- Hand dial and scale on a fine spindle: one turn lifts a chuck 0.127 mm, and a division may be 3 µm at most.
- Datum: the spindle's shoulder face, 14 mm across. "Out" points to the operator's knob, "in" to the frame.
- Out from it: a 9.97 mm journal, 3 mm long, then two flats, 3 mm long. A washer, 16 mm across, is keyed to the flats and clamps the dial with its inner face 3.5 mm out.
- The dial moves 25 mm inward with the spindle. A fixed 17 mm barrel ends 26 mm in at the start, 1 mm in at the end.
- A fixed pointer, 31.5 mm from the axis, ends 24.5 mm in at the start and 0.5 mm out at the end.
- Frame: 32 mm from the axis above; 28.5 mm in at the end of travel.
- Finger torque up to 0.2 N m. 100 a year.

With 0.127 mm a turn, 3 µm needs at least 43 divisions. Fifty make 2.54 µm each, and on a 61 mm drum they lie 3.8 mm apart, easy to read.

The drum hangs on the end of the spindle, so I turn it from aluminium: about 0.23 kg, where brass would be over 0.7 kg.

- It reaches 27 mm in from the shoulder, so the pointer still overlaps it at the start. Long lines of 27 mm alternate with short ones of 20 mm, and a dot marks zero.
- An 18 mm recess, 27 mm deep, passes over the barrel.
- The web left between shoulder and washer is 3.5 mm thick. The washer is let in by 1.5 mm.
- The knurled grip is 62.5 mm across and begins 1.5 mm out, beyond the pointer's end. The drum clears the frame above it by 1.5 mm.

The model, in FreeCAD:

```python
"""Dial.

The drum's inner end is at z = 0 and z points out; the spindle's shoulder face, the brief's datum, is at z = RECESS_L, 27 mm.
"""

import math

import FreeCAD as App
import Part
from FreeCAD import Vector

EDGE = 0.3
FLUTE_D, FLUTE_DEPTH = 1.5, 0.2
NUT_X = -59.5
TRAVEL = 25
WEDGE_X = -38
NOSE_L = 15.5
TIP_D, TIP_SUNK = 5, 0.7  # the ball in the spindle's inner end
SHOULDER_T = 15.5
JOURNAL_D = 10
SPIGOT_L = 4.5
NUT_L = 22.5
NOSE_X = WEDGE_X - TIP_D / 2 + TIP_SUNK
SCREW_L = NOSE_X - NOSE_L - (NUT_X + SPIGOT_L - NUT_L) + TRAVEL  # the shoulder's inner end stops inside the barrel at the end of travel
SHOULDER = NOSE_L + SCREW_L + SHOULDER_T
DIAL_X, DIAL_D, DIAL_L, DIAL_BEVEL = -91, 61, 32, 0.5
GRIP_D, GRIP_L, GRIP_FLUTES = 62.5, 3.5, 168
TICKS, TICK_LONG, TICK_SHORT = 50, 27, 20
LINE_DEPTH, ENGRAVED = 0.45, 0.3  # the dial's 60 degree vees, and other marks
ZERO_D, ZERO_Z = 2, 24  # a dot on the zero line
RECESS_D, RECESS_L = 18, SHOULDER - NOSE_X + DIAL_X  # passes over the barrel
KEYED_SEAT_D, KEYED_SUNK = 16.5, 1.5  # the keyed washer is let in, so it stays on its flats with the knob slack
Z = Vector(0, 0, 1)


def polar(piece, count, first=0):
    """Copies of a piece, evenly spaced about the Z axis."""
    return [piece.rotated(Vector(), Z, first + i * 360 / count) for i in range(count)]


def knurl(piece, d, flutes, z0, z1):
    x = (d + FLUTE_D) / 2 - FLUTE_DEPTH
    flute = Part.makeCylinder(FLUTE_D / 2, z1 - z0, Vector(x, 0, z0))
    return piece.cut(polar(flute, flutes))


# Half section, as (radius, height)
section = [
    (RECESS_D / 2, 0),
    (DIAL_D / 2 - DIAL_BEVEL, 0),
    (DIAL_D / 2, DIAL_BEVEL),
    (DIAL_D / 2, DIAL_L - GRIP_L),
    (GRIP_D / 2 - EDGE, DIAL_L - GRIP_L),
    (GRIP_D / 2, DIAL_L - GRIP_L + EDGE),
    (GRIP_D / 2, DIAL_L - DIAL_BEVEL),
    (GRIP_D / 2 - DIAL_BEVEL, DIAL_L),
    (KEYED_SEAT_D / 2, DIAL_L),
    (KEYED_SEAT_D / 2, DIAL_L - KEYED_SUNK),
    (JOURNAL_D / 2, DIAL_L - KEYED_SUNK),
    (JOURNAL_D / 2, RECESS_L),
    (RECESS_D / 2, RECESS_L),
]
points = [Vector(r, 0, z) for r, z in section]
dial = Part.Face(Part.makePolygon(points + points[:1])).revolve(Vector(), Z, 360)
dial = knurl(dial, GRIP_D, GRIP_FLUTES, DIAL_L - GRIP_L, DIAL_L)

# One division is 2.54 microns of lift
root = DIAL_D / 2 - LINE_DEPTH
vee_h = 1.5
vee_w = vee_h * math.tan(math.radians(30))
vee = Part.Face(Part.makePolygon([
    Vector(root, 0, 0),
    Vector(root + vee_h, -vee_w, 0),
    Vector(root + vee_h, vee_w, 0),
    Vector(root, 0, 0),
]))
for first, length in ((0, TICK_LONG), (360 / TICKS, TICK_SHORT)):
    dial = dial.cut(polar(vee.extrude(Vector(0, 0, length)), TICKS // 2, first))

# The dot, with its drill point
inward = Vector(-1, 0, 0)
dial = dial.cut(Part.makeCylinder(ZERO_D / 2, ENGRAVED, Vector(DIAL_D / 2, 0, ZERO_Z), inward))
dial = dial.cut(Part.makeCone(ZERO_D / 2, 0, 0.3 * ZERO_D, Vector(DIAL_D / 2 - ENGRAVED, 0, ZERO_Z), inward))

result = dial
Part.show(result)
```
